Background: a saddle's two rails are squeezed between a lower and an upper clamp half by one M8 screw. This is the lower half, which also rocks on the seat post's head to set the tilt.

Heights are from the rails' axes.

- Rails: round, 8 mm in diameter, 44 mm apart, straight for 81 mm.
- Upper half: its flat underside is at +1 mm.
- Post head: a hollow seat of 42 mm radius and 28 mm width, its axis across the bicycle at +28 mm.
- The M8 screw passes vertically through the middle, pulled up to 10 kN.
- Saddle load: 1,000 N, up to 58 mm behind the screw.
- Rain and salt.
- 20,000 a year.

The part needs grooves on top and a curved foot below, running in crossed directions, so no extrusion gives both. I forge it in 6061 with 3 degrees of draft, heat-treat it to T6 and drill one 9 mm hole for the screw. It is then tumbled and anodised.

The plate is 58 mm wide and 34 mm long, which spreads the saddle's tipping load along the rails. Its top face lies 1 mm below the rails' axes, so the grooves are 3 mm deep. With the upper half at +1 mm, a 2 mm gap stays open and the screw's force goes into the rails.

The foot is 24 mm wide and 30 mm long, with a 42 mm radius to match the head. Each rail takes 5 kN, 10 mm outside the foot's edge. The plate is 9 mm thick there, so the stress from the screw alone is 50,000 / 459 = 109 MPa, against a yield of 240 in T6. The saddle load raises the push on the plate to 11 kN and moves its centre 58,000 / 11,000 = 5.3 mm back. The rear end of the 34 mm plate then carries 1 + 6 × 5.3 / 34 = 1.93 times the mean, and the stress there is about 1.93 × 55,000 / 459 = 231 MPa. It holds, but with little to spare.

The part in FreeCAD (millimetres):

```python
"""Rail cradle."""

import math

import FreeCAD as App
import Part
from FreeCAD import Vector

DRAFT = 3
RAIL_D = 8
RAIL_X = 22
CLAMP_LENGTH = 34
CRADLE_PARTING = -6
ROCKER_R = 42
ROCKER_Z = 28


def oblong(width, height, radius, z):
    x, y = width / 2 - radius, height / 2 - radius
    arcs = [
        Part.makeCircle(radius, Vector(cx, cy, z), Vector(0, 0, 1), start, start + 90)
        for cx, cy, start in [(x, y, 0), (-x, y, 90), (-x, -y, 180), (x, -y, 270)]
    ]
    edges = []
    for i, arc in enumerate(arcs):
        edges.append(Part.makeLine(arcs[i - 1].Vertexes[-1].Point, arc.Vertexes[0].Point))
        edges.append(arc)
    return Part.Wire(edges)


def drafted(width, height, radius, low, parting, high, edge=1.5, angle=DRAFT):
    """A face drawn out to both sides of its parting plane, with draft and rounded edges."""
    halves = []
    for end in (high, low):
        inset = abs(end - parting) * math.tan(math.radians(angle))
        half = Part.makeLoft(
            [
                oblong(width, height, radius, parting),
                oblong(width - 2 * inset, height - 2 * inset, radius - inset, end),
            ],
            True,
            True,
        )
        if edge:
            rim = [e for e in half.Edges if all(abs(v.Z - end) < 1e-5 for v in e.Vertexes)]
            half = half.makeFillet(edge, rim)
        halves.append(half)
    return halves[0].fuse(halves[1])


def rail_cradle_forging():
    rocker = drafted(24, CLAMP_LENGTH - 4, 3, -16, CRADLE_PARTING, -3, 0).common(
        Part.makeCylinder(ROCKER_R, 30, Vector(-15, 0, ROCKER_Z), Vector(1, 0, 0))
    )
    rails = [
        Part.makeCylinder(RAIL_D / 2, 2 * CLAMP_LENGTH, Vector(x, -CLAMP_LENGTH, 0), Vector(0, 1, 0))
        for x in (-RAIL_X, RAIL_X)
    ]
    return (
        drafted(2 * RAIL_X + 14, CLAMP_LENGTH, 5, -10, CRADLE_PARTING, -1, 1)
        .fuse(rocker)
        .cut(rails)
    )


bore = Part.makeCylinder(4.5, 40, Vector(0, 0, -20))

result = rail_cradle_forging().cut(bore).removeSplitter()
Part.show(result)
```
